Wanted: a white cover for the right cheek of an indoor robot head, ten a year, taken off whenever the mouth's drive is serviced. From the head frame's underside over the neck axis, with x to the right and y to the back, it can be held by an M4 thread facing forward at x 39.3, y -64.8, z -1.5, and by one in the frame's side at x 68.2, y -37.5, z 18. A collar of 9.4 mm turns on that side at y -38, z 37, and the heads of its two clamp screws sweep to 8.7 mm from its axis. Inside, a crank turns as far forward as y -63.3. Its 10 mm post comes out through the face and carries a lip eyelet of 10.4 mm along an arc of 28 mm radius round x 57.5, z -28, from 13° below level to 32° above, pointing inward. The rear shell begins at y -20 and is about 74 mm wide from the middle beside the cheek.

The cover must hide the mouth's drive but leave its corner free, and come off with two screws. It is a PLA print: white without paint and stiff, though it softens early in heat and so suits indoor use only. It is printed on its front face with supports, in fine layers that keep the steps on the rounded edge small.

- **Shell:** 2.2 mm thick with its front at y -67, which leaves 1.5 mm before the crank.
- **Front edge:** rounded over about 10 mm; the side then flares to 74 mm to meet the rear shell, with a 0.3 mm seam.
- **Mouth opening:** a smooth curve outside the eyelet's arc. At the top of the smile the eyelet reaches x 39, and the edge there lies near x 42. The edge above, at z -7.6, is much nearer: 0.4 mm from the eyelet's outline and 0.6 mm from the post.
- **Side tab:** 17 mm wide and 3.1 mm thick, it rises from the cheek to the upper screw and ends almost 5 mm below the turning collar, but only 0.8 mm below the sweep of its screw heads.
- **Screws:** one from the front stops play fore and aft, and one from the side stops it sideways. Up and down both holes leave 0.25 mm each way, so the cover is lined up with the rear shell before they are tightened.

The part in FreeCAD (millimetres):

```python
"""Right cheek."""

import math
import FreeCAD as App
import Part
from FreeCAD import Vector

X = Vector(1, 0, 0)
Y = Vector(0, 1, 0)
Z = Vector(0, 0, 1)
CLEAR = {2: 2.4, 2.5: 2.9, 3: 3.4, 4: 4.5}  # screw holes in prints and folded sheet
FRAME_X = 68.2
SHELL_WALL, SEAM_Y = 2.2, -20
CHEEK_FRONT, CHEEK_TOP, CHEEK_BOTTOM, CHEEK_INNER, CHEEK_TIP, CHEEK_ROUND = -67, 2.3, -57.8, 29, 21, 10
CHEEK_ROWS = ((-56, 69.7, 74), (-50, 70.7, 74.7), (-44, 71.2, 74.9), (-38, 71.4, 75), (-32, 71.5, 75), (-26, 71.6, 75), (SEAM_Y - 0.3, 71.6, 75))  # y, half width at top and bottom
MOUTH_EDGE = ((38.5, -7.6), (42.8, -14.5), (46.2, -22), (47.9, -30.6), (47.1, -38.6), (43.4, -45.5), (37, -51), (28, -54.8))
CHEEK_SCREW, CHEEK_SIDE_SCREW, CHEEK_TAB = (39.3, -1.5), (-37.5, 18), (17, 3.1, 27.5)


def polar(radius, degrees):
    return radius * math.cos(math.radians(degrees)), radius * math.sin(math.radians(degrees))


def polygon(corners):
    """A closed wire through corners (x, y, z), or (x, y, z, radius) where one is rounded."""
    points = [Vector(*corner[:3]) for corner in corners]
    joints = []  # start, middle and end of each corner
    for i, corner in enumerate(corners):
        p = points[i]
        if len(corner) == 3:
            joints.append((p, None, p))
            continue
        radius = corner[3]
        back = (points[i - 1] - p).normalize()
        ahead = (points[(i + 1) % len(points)] - p).normalize()
        half = back.getAngle(ahead) / 2
        reach = radius / math.tan(half)
        middle = p + (back + ahead).normalize() * (radius / math.sin(half) - radius)
        joints.append((p + back * reach, middle, p + ahead * reach))
    edges = []
    for i, (start, middle, end) in enumerate(joints):
        if middle is not None:
            edges.append(Part.Arc(start, middle, end).toShape())
        edges.append(Part.LineSegment(end, joints[(i + 1) % len(joints)][0]).toShape())
    return Part.Wire(edges)


def cheek_body(wall):
    """The cheek's outer form, or the room inside it: a rounded front edge, then sides that flare toward the rear shell."""
    y0, top0, low0 = CHEEK_ROWS[0]
    rows = [(y0 - (y0 - CHEEK_FRONT - wall) * u, top0, low0, CHEEK_ROUND - (CHEEK_ROUND - wall) * v) for u, v in (polar(1, a) for a in range(0, 90, 18))]
    rows += [(y, top, low, wall) for y, top, low in CHEEK_ROWS]
    if wall:
        rows[-1] = (SEAM_Y + 1, *rows[-1][1:])
    top = CHEEK_TOP + bool(wall)
    wires = [polygon([(15 - wall, y, top), (upper - inset, y, top), (lower - inset, y, CHEEK_BOTTOM + 2.6 + inset, 19 - inset),
                      (15 - wall, y, CHEEK_BOTTOM - 0.8 + inset)]) for y, upper, lower, inset in rows]
    return Part.makeLoft(wires, True, False, False, 8)  # solid, smooth, open, degree up to 8


def make_right_cheek():
    (y, z), (tab_w, tab_t, tab_top), edge = CHEEK_SIDE_SCREW, CHEEK_TAB, MOUTH_EDGE[0][1]
    r = (CHEEK_TOP - edge) / 2
    part = cheek_body(0).cut(cheek_body(SHELL_WALL))

    # room for the mouth corner
    y0 = CHEEK_FRONT - 1
    mouth = [Vector(u, y0, v) for u, v in MOUTH_EDGE]
    spline = Part.BSplineCurve()
    spline.interpolate(mouth)
    arc_top = Vector(CHEEK_TIP + r, y0, CHEEK_TOP)
    arc_low = Vector(CHEEK_TIP + r, y0, edge)
    corners = [mouth[-1], Vector(0, y0, MOUTH_EDGE[-1][1]), Vector(0, y0, CHEEK_TOP + 1), Vector(CHEEK_TIP + r, y0, CHEEK_TOP + 1), arc_top]
    edges = [spline.toShape()]
    edges += [Part.LineSegment(a, b).toShape() for a, b in zip(corners, corners[1:])]
    edges.append(Part.Arc(arc_top, Vector(CHEEK_TIP, y0, CHEEK_TOP - r), arc_low).toShape())
    edges.append(Part.LineSegment(arc_low, mouth[0]).toShape())
    part = part.cut(Part.Face(Part.Wire(edges)).extrude(Y * 16))

    part = part.cut(Part.makeBox(CHEEK_INNER, SEAM_Y - CHEEK_FRONT + 1, 25, Vector(0, CHEEK_FRONT - 1, CHEEK_BOTTOM - 5)))

    # a land on the lower tip for the nozzle
    z0 = CHEEK_BOTTOM - 2
    land = polygon([(CHEEK_INNER - 1, CHEEK_FRONT + 3.5, z0), (CHEEK_INNER + 14, CHEEK_FRONT - 0.3, z0), (CHEEK_INNER - 1, CHEEK_FRONT - 0.3, z0)])
    part = part.cut(Part.Face(land).extrude(Z * 16))

    tab = polygon([(FRAME_X, y - tab_w / 2, -5), (FRAME_X, y + tab_w / 2, -5), (FRAME_X, y + tab_w / 2, tab_top, 8), (FRAME_X, y - tab_w / 2, tab_top, 8)])
    part = part.fuse(Part.Face(tab).extrude(X * tab_t)).removeSplitter()

    part = part.cut(Part.makeCylinder(CLEAR[4] / 2, tab_t, Vector(FRAME_X, y, z), X))
    part = part.cut(Part.makeCylinder(CLEAR[4] / 2, SHELL_WALL + 2, Vector(CHEEK_SCREW[0], CHEEK_FRONT - 1, CHEEK_SCREW[1]), Y))
    return part


result = make_right_cheek()
Part.show(result)
```
